Driven by a motor hub, this central gear turns three planets. Heights count from the hub's end face.

- Hub: bore 12, 15 deep, in a 19 mm nose; 4 mm cross hole at −10 for a pin.
- The two cross holes must meet after pressing, so the gear needs a feature that a fixture can align by.
- Planets: 36 teeth, left-hand, normal module 0.7, 20°, helix 10°, 18 wide, centred at +13.5, axes on radius 21.32.
- Surrounding carrier: 21 bore, closed at +24. The gear is twisted in between the planets from the hub side.
- Torque 23 Nm rated and 42 Nm peak, both directions; thrust up to 870 N.
- 3,000 rpm, 5,000 rpm short-term; greased for life.
- Our shop cannot grind tooth flanks.
- 2,000 a year.

A 21.32 mm centre distance with 36-tooth planets leaves 24 teeth for the sun, right-handed to mesh with left-handed planets. At 19 mm wide before chamfering, it covers the planets by 0.5 mm at each end.

The blank is turned from 31CrMoV9 and its shank ground. The teeth are rough and finish hobbed on that shank, then plasma-nitrided, because flank grinding is not available. The hob must pass over the shank end, so the neck is 15 mm, just below the 15.3 mm root.

The 12.02 mm shank presses into the hub by 0.02 mm. It is 14 mm long, which leaves 1 mm below it. Even without the press fit, the cross pin would carry 42 Nm / 12 mm = 3.5 kN at each shear plane.

A flat on the neck, square to the cross hole, lets the fixture align the holes. The free tooth ends are chamfered 1 mm to enter the planets.

The part in FreeCAD (millimetres):

```python
"""Sun. The hub's end face, from which the brief counts heights, lies at z = HUB_TOP."""

import FreeCAD as App
import Part
from FreeCAD import Vector
from math import acos, cos, hypot, pi, radians, sin, tan

EDGE = 0.5
LEAD_IN = 1
PRESS = 0.02
MODULE, PRESSURE_ANGLE, HELIX, THINNING = 0.7, 20, 10, 0.006
SUN_TEETH = 24
GEAR_Z = 73
SUN_W = 19
FACE_MODULE = MODULE / cos(radians(HELIX))
SUN_D = FACE_MODULE * SUN_TEETH + 2 * MODULE
HUB_TOP = 59.5
SHANK_D = 12
SHANK_L = 14
SUN_NECK_D = 15
INDEX_AT, INDEX_W = 6.5, 3.5  # a flat on the sun's neck, square to its cross hole
CROSS_PIN_D = 4
CROSS_PIN_Z = 49.5


def round_step(d, z0, z1):
    """A turned diameter between two heights."""
    return Part.makeCylinder(d / 2, z1 - z0, Vector(0, 0, z0))


def ramp(d, z, depth, length):
    """The ring that turns a cone on the upper rim of diameter d at height z."""
    r = d / 2
    base = Vector(0, 0, z - 2 * length)
    ring = Part.makeCylinder(r + depth, 2 * length, base)
    return ring.cut(Part.makeCone(r + depth, r - depth, 2 * length, base))


def lead(teeth):
    """The length in which a gear's helix makes one turn."""
    return pi * FACE_MODULE * teeth / tan(radians(HELIX))


def helical_gear(teeth, width, hand, phase=0, addendum=1, dedendum=1.25, thinning=THINNING):
    """An involute gear centred on the origin; at mid-face a tooth stands phase pitches from +x."""
    pitch_r = FACE_MODULE * teeth / 2
    base_r = pitch_r / hypot(1, tan(radians(PRESSURE_ANGLE)) / cos(radians(HELIX)))
    root_r, tip_r = pitch_r - dedendum * MODULE, pitch_r + addendum * MODULE
    twist = hand * 360 * width / lead(teeth)

    def involute(r):
        angle = acos(min(1, base_r / r))
        return tan(angle) - angle

    def flank(tooth, side):
        middle = 2 * pi * (tooth + phase) / teeth - radians(twist / 2)
        half = (pi * FACE_MODULE / 2 - thinning) / (2 * pitch_r) + involute(pitch_r)
        points = []
        for k in range(8):
            r = root_r + (tip_r - root_r) * k / 7
            angle = middle + side * (half - involute(r))
            points.append(Vector(r * cos(angle), r * sin(angle), 0))
        return points

    def spline(points):
        curve = Part.BSplineCurve()
        curve.interpolate(points)
        return curve.toShape()

    def arc(start, end, r):
        """An arc of radius r about the gear's axis."""
        middle = (start + end).normalize() * r
        return Part.Arc(start, middle, end).toShape()

    edges = []
    for tooth in range(teeth):
        rising, falling = flank(tooth, -1), flank(tooth, 1)
        edges.append(spline(rising))
        edges.append(arc(rising[-1], falling[-1], tip_r))
        edges.append(spline(falling[::-1]))
        edges.append(arc(falling[0], flank(tooth + 1, -1)[0], root_r))
    section = Part.Wire(edges)

    # the section runs straight up the axis and turns with the helix
    axis = Part.Wire([Part.makeLine(Vector(0, 0, 0), Vector(0, 0, width))])
    helix = Part.makeHelix(lead(teeth), width, 1, 0, hand < 0)
    sweep = Part.BRepOffsetAPI.MakePipeShell(axis)
    sweep.setAuxiliarySpine(helix, True, 0)
    sweep.add(section)
    sweep.build()
    sweep.makeSolid()
    gear = sweep.shape()
    gear.translate(Vector(0, 0, -width / 2))
    return gear


teeth = helical_gear(SUN_TEETH, SUN_W, 1)
teeth.translate(Vector(0, 0, GEAR_Z))

shank = round_step(SHANK_D + PRESS, HUB_TOP - SHANK_L, HUB_TOP)
rim = [e for e in shank.Edges if abs(e.CenterOfMass.z - (HUB_TOP - SHANK_L)) < 0.01]
shank = shank.makeChamfer(EDGE, rim)
sun = shank.fuse(round_step(SUN_NECK_D, HUB_TOP, GEAR_Z)).removeSplitter()

cross_hole = Part.makeCylinder(CROSS_PIN_D / 2, 2 * SHANK_D, Vector(-SHANK_D, 0, CROSS_PIN_Z), Vector(1, 0, 0))
index = Part.makeBox(SUN_NECK_D, SUN_NECK_D, INDEX_W, Vector(INDEX_AT, -SUN_NECK_D / 2, HUB_TOP))
sun = sun.cut(cross_hole).cut(index)

sun = sun.fuse(teeth).removeSplitter()
sun = sun.cut(ramp(SUN_D, GEAR_Z + SUN_W / 2, LEAD_IN, LEAD_IN)).removeSplitter()

result = sun
Part.show(result)
```
